- One of two runners on which a 7 m airship's gondola lands; its ends also hold the ropes that carry the gondola.
- Datum: floor level, at the rear leg; x aft.
- Two legs, at x 0 and −255. Each foot is 24 mm long, stands 3 mm off the floor and has two M3 bolts 12 mm apart, 11 mm up.
- Rope points at x −375 and 120, 27 mm up. Ropes are 2.5 mm with spliced ends: up to three at the front point, two at the rear.
- Rope pull: 20 N upward in front, 14 N behind. A cross cord takes the outward part.
- A snagged tip may see the ship's full thrust, 44 N, from the side.
- Grass, paving and hall floors; dry. 120 a year.

The sideways snag sets the material. If the leg twists freely, the worst section is the first hole past it, with 11 mm of 3 mm sheet left: 44 × 120 × 0.87/16.5 = 279 MPa. That is little over half the yield of 7075-T6, but too much for 6061-T6. The ropes' upward pull bends the skid edgewise, where it is far stiffer.

Everything lies in one plane, so the skid is laser-cut from sheet and its edges are broken. The runner is 22 mm high and straight under the legs. Its ends rise 16 mm to the rope points, so the tips ride over small edges and the knots stay off the ground.

The rope eyes are 18 mm holes with 6 mm of metal round them, big enough for three splices. Eleven 11 mm holes between the legs save weight and leave 5.5 mm above and below.

The model, in CadQuery:

```python
"""Skid, drawn flat: x aft, y up from the floor. The rear leg, the brief's datum, stands at x 25 here."""

import math

import cadquery as cq

BOTTOM_BARS = (-230, 25)
M3_CLEAR = 3.4
FOOT_L = 24
FOOT_BOLTS = 12
SKID_X, SKID_H, SKID_T, SKID_RISE, SKID_EYE = (-350, 145), 22, 3, 16, 18


def middle(span):
    return (span[0] + span[1]) / 2


def length(span):
    return span[1] - span[0]


def slot(start, end, width):
    """A slot through the skid's thickness, its end arcs centred on start and end."""
    mid, run = (start + end) / 2, end - start
    return (
        cq.Workplane("XY", origin=mid.toTuple())
        .slot2D(run.Length + width, width, math.degrees(math.atan2(run.y, run.x)))
        .extrude(SKID_T / 2, both=True)
    )


skid = (
    cq.Workplane("XY", origin=(middle(BOTTOM_BARS), SKID_H / 2, 0))
    .slot2D(length(BOTTOM_BARS) + 2 * FOOT_L + SKID_H, SKID_H)
    .extrude(SKID_T / 2, both=True)
)

for x, end in zip((BOTTOM_BARS[0] - FOOT_L, BOTTOM_BARS[1] + FOOT_L), SKID_X):
    knee, tip = cq.Vector(x, SKID_H / 2, 0), cq.Vector(end, SKID_H / 2 + SKID_RISE, 0)
    at_tip = cq.Workplane("XY", origin=tip.toTuple())
    skid = (
        skid.union(slot(knee, tip, SKID_H - 0.2))
        .union(at_tip.circle(SKID_EYE / 2 + 6).extrude(SKID_T / 2, both=True))
        .cut(at_tip.circle(SKID_EYE / 2).extrude(SKID_T, both=True))  # rope eye
    )
    for a, b in ((0.12, 0.34), (0.52, 0.74)):
        skid = skid.cut(slot(knee + (tip - knee) * a, knee + (tip - knee) * b, 10))

skid = skid.cut(
    cq.Workplane("XY", origin=(middle(BOTTOM_BARS), SKID_H / 2, 0))
    .rarray(19, 1, 11, 1)
    .circle(5.5)
    .extrude(SKID_T, both=True)
)
skid = skid.cut(
    cq.Workplane("XY")
    .pushPoints([(x + dx, SKID_H / 2) for x in BOTTOM_BARS for dx in (-FOOT_BOLTS / 2, FOOT_BOLTS / 2)])
    .circle(M3_CLEAR / 2)
    .extrude(SKID_T, both=True)
)

result = skid
```
